This shaft takes a servo's turn to the crank that raises a drone's leg. Datum: the shaft's middle; distances along its axis, in mm.

- Bushes of 10.06 bore sit in beams from 19.5 to 25.5, on both sides.
- The crank, bored 10.03, reaches 18.3 to each side. It is open in the middle 8.4, where a link rests on the shaft.
- The servo's output is a male spline with 25 teeth, 5.9 over the tips and 5.4 at the root. It enters from one end and reaches to 21.5 from the middle. The servo's body begins at 26.
- Torque: 4 N m at most.
- Landing: 2.94 kN along the crank's own line, shared by two cheeks centred 7.1 from the middle.
- The crank must come off for repair.
- 100 a year.

The landing decides the material. Half of 2.94 kN acts 15.4 mm from the middle of each bush, a bending moment of 22.6 N m. In a 10 mm shaft with a 5.4 mm bore that makes 252 MPa, which 7075-T6 bears. The servo's torque adds only 22 MPa of shear.

The shaft is 51 mm long, flush with the beams, and so stops 0.5 mm short of the servo. The bore equals the spline's root and goes right through, which gives the broach's chips a way out. The teeth are cut 4.5 mm deep, and 4 mm of them engage.

A spring pin through a 3 mm hole drives the crank and can be knocked out again. The hole is 14 mm from the middle, on the side away from the spline. It crosses at right angles to the crank's line, so it opens where the landing causes no bending stress.

Ground bar gives the running surface, and hard anodising protects it. The coat is 0.03 mm thick and half of it stands proud, so the bar is ground to 9.97 mm and comes out at 10. Ground to 10, it would come out at 10.03 and fill the crank's bore. The shaft's own bore is plugged against the coat, which would take up the 0.02 mm of play in the spline.

The model, in FreeCAD:

```python
"""Crank shaft. Splined to the servo, and cross-pinned to the crank."""

from math import cos, radians, sin

import FreeCAD as App
import Part
from FreeCAD import Vector

PIN_CHAMFER = 0.4
DOWEL_D = 3
BEAM_Y = 19.5
BEAM_T = 6
CRANK_SHAFT_D = 10
CRANK_KEY_Z = -14
SPLINE_TEETH, SPLINE_D, SPLINE_ROOT, SPLINE_LENGTH, SPLINE_PLAY = 25, 5.9, 5.4, 4.5, 0.02  # the 25T output spline of standard servos


def turned(point, angle, about=(0, 0)):
    """A point of the plane, turned about the origin and then shifted."""
    c, s = cos(radians(angle)), sin(radians(angle))
    return about[0] + point[0] * c - point[1] * s, about[1] + point[0] * s + point[1] * c


CRANK_SHAFT_LENGTH = 2 * (BEAM_Y + BEAM_T)


def spline(grow=0):
    """The corners of the servo's spline."""
    return [turned((((SPLINE_D, SPLINE_ROOT)[k % 2] + grow) / 2, 0), k * 180 / SPLINE_TEETH) for k in range(2 * SPLINE_TEETH)]


bottom = Vector(0, 0, -CRANK_SHAFT_LENGTH / 2)
shaft = Part.makeCylinder(CRANK_SHAFT_D / 2, CRANK_SHAFT_LENGTH, bottom)
shaft = shaft.makeChamfer(PIN_CHAMFER, [e for e in shaft.Edges if isinstance(e.Curve, Part.Circle)])
shaft = shaft.cut(Part.makeCylinder(SPLINE_ROOT / 2, CRANK_SHAFT_LENGTH, bottom))

corners = [Vector(x, y, CRANK_SHAFT_LENGTH / 2) for x, y in spline(SPLINE_PLAY)]
socket = Part.Face(Part.makePolygon(corners + corners[:1])).extrude(Vector(0, 0, -SPLINE_LENGTH))
shaft = shaft.cut(socket)

pin_hole = Part.makeCylinder(DOWEL_D / 2, 2 * CRANK_SHAFT_D, Vector(0, -CRANK_SHAFT_D, CRANK_KEY_Z), Vector(0, 1, 0))
shaft = shaft.cut(pin_hole)

result = shaft
Part.show(result)
```
